- Guides a gripper sideways on to a pallet as it is lowered by hand, and takes the knocks.
- Mounted on the outer side face of a gripper shoe: 29 high, 210 long, two M6 threads 80 apart, 10 below the shoe's top. This face stands 2 outside the pallet's flank.
- The shoe's underside comes to rest on the pallet's deck. The pallet is 200 high.
- It must catch a pallet that lies 15 further out than it should.
- Load: a push of 400 N at its lowest edge, outward, with harder knocks now and then.
- Dry, dusty hall.
- 240 a year.

A strip with a flared lower end does it: a straight part to hold the pallet in line, and a slope to find it. The two faces would meet 18 below the shoe; from there the slope runs out at 35 degrees for 30. That opens the mouth by 30 x sin 35 = 17, enough for the 15 asked.

The lowest edge is about 43 below the shoe, or 62 below the screws. There 400 N gives 25 N m. At a width of 120 and a thickness of 6, less two holes of 6.6, that is 39 MPa, so S355 also stands knocks several times harder without staying bent. The width leaves 20 outside each screw.

The laser cuts outline and holes, and one bend with a radius of 10 finishes the part.

The part in FreeCAD (millimetres):

```python
"""Side stop."""

import math
import FreeCAD as App
import Part
from FreeCAD import Vector

SHOE_T = 29
SIDE_STOP_W = 120
FLARE_T = 6
FLARE_R = 10
FLARE_DROP, FLARE_L, FLARE_ANGLE = 18, 30, 35  # the slope opens the mouth by 17
CLEARANCE = {4: 4.5, 5: 5.5, 6: 6.6, 8: 9, 10: 11, 12: 13.5, 16: 17.5}

FLARE_SCREW_H = 19
SIDE_STOP_SCREWS = (-40, 40)


def flare(width, screws):
    """Y runs down from the shoe's top."""
    angle = math.radians(FLARE_ANGLE)
    outer = FLARE_R + FLARE_T
    setback = outer * math.tan(angle / 2)
    begin = SHOE_T + FLARE_DROP - setback
    slope = Vector(0, math.cos(angle), math.sin(angle)) * (FLARE_L - setback)

    def bend(radius, a):
        """A point of the bend, at an angle from its start."""
        return Vector(-width / 2, begin + radius * math.sin(a), outer - radius * math.cos(a))

    def arc(radius):
        return Part.Arc(bend(radius, 0), bend(radius, angle / 2), bend(radius, angle)).toShape()

    top = Vector(-width / 2, 0, 0)
    top_inner = Vector(-width / 2, 0, FLARE_T)
    tip = bend(outer, angle) + slope
    tip_inner = bend(FLARE_R, angle) + slope
    profile = Part.Wire([
        Part.makeLine(top, bend(outer, 0)),
        arc(outer),
        Part.makeLine(bend(outer, angle), tip),
        Part.makeLine(tip, tip_inner),
        Part.makeLine(tip_inner, bend(FLARE_R, angle)),
        arc(FLARE_R),
        Part.makeLine(bend(FLARE_R, 0), top_inner),
        Part.makeLine(top_inner, top),
    ])
    plate = Part.Face(profile).extrude(Vector(width, 0, 0))

    # the four corners run through the thickness of the plate
    corners = [e for e in plate.Edges if abs(e.Length - FLARE_T) < 1e-4]
    plate = plate.makeFillet(3, corners)

    for x in screws:
        hole = Part.makeCylinder(CLEARANCE[6] / 2, FLARE_T + 2, Vector(x, SHOE_T - FLARE_SCREW_H, -1))
        plate = plate.cut(hole)
    return plate


result = flare(SIDE_STOP_W, SIDE_STOP_SCREWS)
Part.show(result)
```
